A robot's frame has an upright steel web, 8 mm thick, with a notch 100 wide open at the top, so that a drive motor can be lowered in. Once the motor is in place, something has to close the notch again and carry the web's force across it.

Measured from the notch's middle, along a level line through the two ears beside it:

- the ears run from 50 to 112 on each side, and end 12 above the line;
- each has 9 mm holes at 62 and 82, and a reamed 8 mm hole at 100;
- tools reach the joint from the web's outer face only, and the piece lies on the inner face;
- the motor swings up to 16 below the line; inward there is 25 mm of room;
- force along the line: 4.5 kN, either way, many times a day, and the joint must not slip;
- it has to come off for service;
- 2,000 a year, indoors.

The force is modest, but slip would let the frame work. Two M8 screws an end, at about 17 kN each and a friction of 0.1, hold only 3.4 kN. So an 8 mm dowel at each end takes the whole 4.5 kN in shear: 4,500 / 50 mm² = 90 MPa.

The bar is laser-cut from 8 mm S355, 224 x 25. Its underside lies 12.5 below the line, 3.5 clear of the motor at the top of its swing. The bar itself is tapped M8, since no tool reaches a nut behind it. Eight millimetres of plate give the thread one diameter of length.

At a screw hole 17 x 8 mm remain. Pull alone gives 33 MPa there. The bar lies beside the web, so the web's force acts 8 mm off the bar's middle, and adds about 200 in bending if the ears give no hold against turning. Even then the sum is about 232, under the yield of 355 by a factor of 1.5. But the force acts either way, so the stress swings by 464. A drilled plate that bears a swing of 90 two million times bears this one only about 15,000 times, too few for a force that comes many times a day. So the bar as drawn is too thin, and must be 20 thick, for which there is room inward. The lever then grows to 14 mm, but the sum falls to about 69 and the swing to 138, which the bar bears about 550,000 times. The dowel holes are reamed, and zinc plating protects the bar.

CAD program (CadQuery, mm):

```python
"""Tie bar. Closes the notch in a side web over the drive motor. A dowel at each end takes the frame's 4.5 kN, at 90 MPa of shear."""

import cadquery as cq

ear_y = 112
tie_t = 8
tie_h = 25
tie_holes_y = (-82, -62, 62, 82)
tie_dowels_y = (-100, 100)
dowel_d = 8

result = (
    cq.Workplane("XY")
    .box(2 * ear_y, tie_h, tie_t, centered=(True, True, False))
    .edges("|Z")
    .fillet(4)
    .faces(">Z")
    .workplane(origin=(0, 0, tie_t))
    .pushPoints([(y, 0) for y in tie_holes_y])
    .hole(8)
    .faces(">Z")
    .workplane(origin=(0, 0, tie_t))
    .pushPoints([(y, 0) for y in tie_dowels_y])
    .hole(dowel_d)
)
```
